- Passes the heat of a chiller's condenser tubes to the room air: 1.7 kW into 460 m³/h of filtered air. The refrigerant condenses near 52 °C in a 25 °C room.
- Datum: centre of the tube pattern, seen along the tubes.
- Sixteen copper tubes run through it. They are 15 mm apart in height, from +112.5 down to −112.5, and lie alternately 13 mm behind and 13 mm in front of the centre.
- Each tube slides in at 9.52 mm outside and is then expanded to 9.75 mm.
- Two end plates stand 260 mm apart along the tubes. They reach from 32 mm in front of the centre to 68 mm behind it, where the fan's plate stands.
- Base and deck leave 264 mm in height.
- One for each machine, 400 machines a year.

Air takes up heat poorly, so the tubes need a large surface. I stack 129 aluminium fins, each 52 by 250 and 0.15 thick. They give 129 × 2 × (0.052 × 0.25 − 16 × 0.0000785) = 3.03 m². With the air about 21 K cooler than the refrigerant on average, that asks for 1700 / (3.03 × 21) = 27 W/m²K, still to be tested.

The pitch is 2 mm. It leaves gaps of 1.85 mm. The last fin's collars count in the length too: with 130 fins they would reach to 130 × 2 = 260 mm, which leaves no play between the end plates. So the pack has 129 fins. It comes to 129 × 2 = 258 mm with all their collars, and has 2 mm of play. Air meets it at 0.128 / (0.26 × 0.25) = 2 m/s.

Every hole has a drawn collar that touches the next fin, so the collars set the pitch and give the tube a long contact. The bore is 9.7: the tube slides in with 0.18 mm of play, and after expansion it is 0.05 mm oversize and grips.

That makes 51,600 fins a year, all alike, with 16 collars each. This is work for a fin press. 3003 is soft enough to draw the collars.

The model, in FreeCAD:

```python
"""Fin pack, stood on end: z runs along the tubes from the first fin; in the machine x points back and y up."""

from math import cos, radians

import FreeCAD as App
import Part
from FreeCAD import Vector

FIN_T, FIN_PITCH, FIN_COUNT, FIN_SIZE, FIN_HOLE = 0.15, 2, 129, (52, 250), 9.7
TUBE_PITCH = 30
TUBES = [((-1) ** i * TUBE_PITCH * cos(radians(30)) / 2, (7.5 - i) * TUBE_PITCH / 2) for i in range(16)]

width, length = FIN_SIZE
stack = FIN_COUNT * FIN_PITCH  # with the last fin's collars

fins = [
    Part.makeBox(width, length, FIN_T, Vector(-width / 2, -length / 2, i * FIN_PITCH))
    for i in range(FIN_COUNT)
]
# The collars start inside the first fin, and stand out beyond the last
collars = [Part.makeCylinder(FIN_HOLE / 2 + FIN_T, stack - FIN_T / 2, Vector(x, y, FIN_T / 2)) for x, y in TUBES]
holes = [Part.makeCylinder(FIN_HOLE / 2, stack + 2, Vector(x, y, -1)) for x, y in TUBES]

pack = fins[0].multiFuse(fins[1:] + collars)
result = pack.cut(holes)
Part.show(result)
```
